Job: carry the needle seat of an air throttle, and guide the loose rubber ring that acts as its check valve. Measure from the step in the block where the ring seats; outward is positive.

- Block: 9 mm bore inward of the step, 12 mm chamber outward. An air hole opens at -0.95; don't cover it. Everything passes a 10.2 mm thread core on the way in.
- Ring: 6.4 x 10.1 x 1.5, stretches over your inner end, seats level with the step and lifts 1 mm.
- Cartridge: 8 H7 bore from 7.7 to 11.7, with a rim rolled in to 7.6 across from 6.7 to 7.7.
- Needle: 4° a side, 5.17 across at 3.3 when shut, widening to 5.38 at 4.8. It withdraws 6 outward.

Exhaust air goes from the chamber through the needle seat, supply air round the ring; both want about 19 mm². The needle can push inward with 260 N, and proof pressure is 15 bar. Make 6,000 a year.

Two seats have to run true to one press fit, so I turn both with the spigot in one chucking. Free-cutting C360 brass suits that and the cross-drilling that follows.

The inner flange is 7.5 mm across. It overlaps the rubber ring by 0.55 and leaves π/4 x (9² - 7.5²) = 19.4 mm² to the block's bore for supply air. Behind it, a 6.2 mm guide 2.5 wide gives the 1.5 mm ring its 1 mm lift, up to a 9 mm stop that still passes the thread core.

The orifice is 5 mm, 19.6 mm². Its seat matches the needle's 4° over 1.2 mm, so a forced needle beds on a band and not on an edge. Four 3 mm cross holes feed it with 28 mm² and end 0.1 mm short of the rolled rim.

The spigot is 8.03 across, 0.03 tight. It steps down to a 7.6 mm neck, and the rim grips behind that step against the needle's 260 N.

CAD program (CadQuery, mm):

```python
"""Seat sleeve. Z runs outward from its inner end, which lies 0.8 inward of the block's step.

LENGTH is the block's, and names in _X count from the block's middle.
"""

from math import radians, tan
import cadquery as cq


def flare(length, angle):
    """What a cone gains in diameter, at so many degrees a side."""
    return 2 * length * tan(radians(angle))


LENGTH = 64
END = LENGTH / 2
EDGE = 0.2  # broken edges
MOUTH_DEPTH = 4  # the cartridge's shoulder
CHECK_DEPTH = 19.2
CHECK_X = END - CHECK_DEPTH
SPIGOT_PRESS = 0.03
BARREL_L = 12
HEAD_L = 3.5
SPIGOT_D = 8
SPIGOT_L = 4
RIM_L = 1
SPIGOT_DEPTH = RIM_L + SPIGOT_L
HEAD_Z = BARREL_L - HEAD_L
CARTRIDGE_X = END - MOUTH_DEPTH - HEAD_Z
SEAL_T = 1.5
SEAL_LIFT = 1
FLANGE_D, SLIDE_D, STOP_D, FLANGE_W = 7.5, 6.2, 9, 0.8  # the seal's inner seat, guide and stop
NECK_D, SLEEVE_BORE, CROSS_D, CROSS_LAND = 7.6, 6, 3, 0.3
ORIFICE_D, SEAT_L, SEAT_TAPER = 5, 1.2, 4  # the needle's seat is a cone, degrees a side
SEAT_D = ORIFICE_D + flare(SEAT_L, SEAT_TAPER)
SLEEVE_X = CHECK_X - FLANGE_W
SLEEVE_L = CARTRIDGE_X + SPIGOT_DEPTH - SLEEVE_X
STOP_Z = FLANGE_W + SEAL_T + SEAL_LIFT
SEAT_Z = STOP_Z + FLANGE_W
CROSS_Z, SPIGOT_Z = SEAT_Z + CROSS_LAND + CROSS_D / 2, SLEEVE_L - SPIGOT_L

# The check seal slides between the seat flange and the stop
sleeve = (
    cq.Workplane("XY")
    .circle(FLANGE_D / 2).extrude(FLANGE_W)
    .faces(">Z").workplane().circle(SLIDE_D / 2).extrude(SEAL_T + SEAL_LIFT)
    .faces(">Z").workplane().circle(STOP_D / 2).extrude(FLANGE_W)
    .faces(">Z").workplane().circle(NECK_D / 2).extrude(SPIGOT_Z - SEAT_Z)
    .faces(">Z").workplane().circle((SPIGOT_D + SPIGOT_PRESS) / 2).extrude(SPIGOT_L)
    .faces(">Z").edges().chamfer(EDGE)
)

# Bore, needle seat and cross holes
sleeve = (
    sleeve
    .copyWorkplane(cq.Workplane("XY", origin=(0, 0, SLEEVE_L)))
    .hole(SLEEVE_BORE, SLEEVE_L - SEAT_Z)
    .copyWorkplane(cq.Workplane("XY", origin=(0, 0, SEAT_Z)))
    .cskHole(ORIFICE_D, SEAT_D, 2 * SEAT_TAPER, SEAT_Z)
)
for plane in ("XZ", "YZ"):
    sleeve = sleeve.cut(
        cq.Workplane(plane, origin=(0, 0, CROSS_Z)).circle(CROSS_D / 2).extrude(STOP_D, both=True)
    )

result = sleeve
```
